- Fixes a drone's autopilot board in its foam body. The board holds the motion sensor, so it must not sit more than 0.5 degrees askew.
- Datum: the board's centre.
- Board: 86 x 64 x 1.2 mm, all parts on top, 2.2 mm holes on 78 x 56. It is held by four 2 x 6 thread-forming screws and may be changed in service.
- Foam bay: 92 x 89 inside, with a flat floor. A shallow seat can be moulded in the floor to suit, and the part is glued there.
- Rain may gather on that floor. Two 4 mm drains lie 20 to either side and 21.5 aft, and must stay open. The board's underside needs at least 5 mm of air below it.
- Board with parts: under 40 g, at 4 g.
- 1,500 a year, up to 40 °C.

Screws don't hold in foam, so a plastic tray gives them posts and spreads the hold over a glued base. The load is under 2 N, and plain ABS is enough. Four posts on a flat plate come out of a simple two-part injection mould.

The plate is 88 x 66 and 1.2 thick. In a seat with 0.2 mm of play all round it can turn by about 0.4 / 88, or 0.3 degrees, which keeps the sensor within its limit.

The posts lift the board 7 mm above the seat's floor. Their holes are 6 deep, and the screws reach 4.8 into them, so a screw never bottoms.

Two windows, 30.5 x 48, save material and leave both drains open. The 9 mm rim and middle rib that remain take the glue.

The model, in FreeCAD:

```python
"""Board tray. The origin is at the drone's nose, level with its belly: x to the right, y forward, z up. The board's centre lies at (0, -142, 17.6)."""

import math
import FreeCAD as App
import Part
from FreeCAD import Vector


def tan(angle):
    return math.tan(math.radians(angle))


FINE_DRAFT = 0.6
BAY_FLOOR = 12.5
BOARD_W = 86
BOARD_L = 64
BOARD_STATION = 142
BOARD_HOLES = (78, 56)
BOARD_R = 3
TRAY_T = 1.2
TRAY_POST_H = 7
TRAY_RIM = 9
POST_D = 4.6
PILOT_D = 1.6
TRAY_W = BOARD_W + 2
TRAY_L = BOARD_L + 2
TRAY_R = BOARD_R + 1
TRAY_Z = BAY_FLOOR - 2.5  # a moulded seat places the tray, and clocks the inertial unit within 0.3 degrees; it is also the bay's sump
BOARD_Z = TRAY_Z + TRAY_POST_H


def grid(pitch, station):
    return [(i * pitch[0] / 2, -station + j * pitch[1] / 2) for i in (-1, 1) for j in (-1, 1)]


def posts(places, low, high):
    return [Part.makeCone(POST_D / 2 + (high - low) * tan(FINE_DRAFT), POST_D / 2, high - low, Vector(x, y, low)) for x, y in places]


def pilots(places, mouth, depth, way=-1):
    """Holes for 2 mm thread-forming screws, which go down (-1) or up (1) from their mouths."""
    return [Part.makeCone(PILOT_D / 2 + 0.03 - depth * tan(FINE_DRAFT), PILOT_D / 2 + 0.03, depth, Vector(x, y, mouth + way * depth), Vector(0, 0, -way)) for x, y in places]


def rounded_plate(x, width, length, radius):
    """A plate of the tray's thickness with rounded corners, centred at x on the board's station."""
    plate = Part.makeBox(width, length, TRAY_T, Vector(x - width / 2, -BOARD_STATION - length / 2, TRAY_Z))
    return plate.makeFillet(radius, [e for e in plate.Edges if e.BoundBox.ZLength > TRAY_T / 2])


holes = grid(BOARD_HOLES, BOARD_STATION)
tray = rounded_plate(0, TRAY_W, TRAY_L, TRAY_R)
for side in (-1, 1):
    tray = tray.cut(rounded_plate(side * (TRAY_W - TRAY_RIM) / 4, TRAY_W / 2 - 1.5 * TRAY_RIM, TRAY_L - 2 * TRAY_RIM, BOARD_R))
tray = tray.multiFuse(posts(holes, TRAY_Z, BOARD_Z)).removeSplitter()
tray = tray.cut(pilots(holes, BOARD_Z, TRAY_POST_H - 1))

result = tray
Part.show(result)
```
